- Keeps a sprung mounting screw from leaving its plate while the cooler is off the server.
- The screw: 5 mm shank, with a groove 4.5 in diameter and 0.55 wide just under the plate.
- The plate's hole is 5.6 mm; its underside is flat and hard.
- With the screw loose, the spring pulls the part up against the plate with 42 N. In service it hangs free.
- A worker pushes it on from the side, by hand tool, once the spring is compressed.
- Nothing else stands within 7 mm of the screw's axis.
- Dry indoor air; 80,000 a year.

Since it goes on sideways and must stay on, this is a snap clip: an open ring that springs over the groove. I blank it from hard 301 stainless strip, 0.5 thick, which slides into the 0.55 groove and needs no plating.

The mouth is 4.15 wide against a groove of 4.5, so the jaws open by 0.35 and close behind the screw. The bore is 4.4, so they go on gripping it. The back is a slim band, only 0.8 wide, and does the bending. A lug, 1.2 wide, reaches from it to the groove and gives the screw a third bearing point opposite the jaws.

Outside it measures 8.3. The band begins 3.35 from the axis, beyond the edge of the 5.6 hole, so its whole width bears on the plate. Corners are rounded by 0.15.

The part in CadQuery (millimetres):

```python
"""End clip."""

import cadquery as cq

END = dict(head=9, head_h=1.5, shoulder=5.6, shank=5, groove=4.5, clip=8.3, thread=3.5, pitch=0.6, outer=9.4, wire=1.7, coils=5.5, fitted=19.8, free=21.05)
CLIP_T, CLIP_BAND, CLIP_LUG = 0.5, 0.8, 1.2
CLIP_CATCH, CLIP_GRIP = 0.35, 0.1  # by so much its mouth and its bore are smaller than the groove
size = END
outer = size["clip"]
groove = size["groove"]
thickness = CLIP_T
grip = CLIP_GRIP

# the open space behind the band, on both sides of the lug
relief = (
    cq.Workplane("XY")
    .circle(outer / 2 - CLIP_BAND)
    .extrude(thickness)
    .cut(cq.Workplane("XY").box(outer, outer, thickness, centered=(False, True, False)))
    .cut(cq.Workplane("XY").box(outer, CLIP_LUG, thickness, centered=(True, True, False)))
)
bore = cq.Workplane("XY").circle((groove - grip) / 2).extrude(thickness)
mouth = cq.Workplane("XY").box(outer, groove - CLIP_CATCH, thickness, centered=(False, True, False))

clip = (
    cq.Workplane("XY")
    .circle(outer / 2)
    .extrude(thickness)
    .cut(relief)
    .cut(bore)
    .cut(mouth)
    .edges("|Z")
    .fillet(0.15)
)

result = clip
```
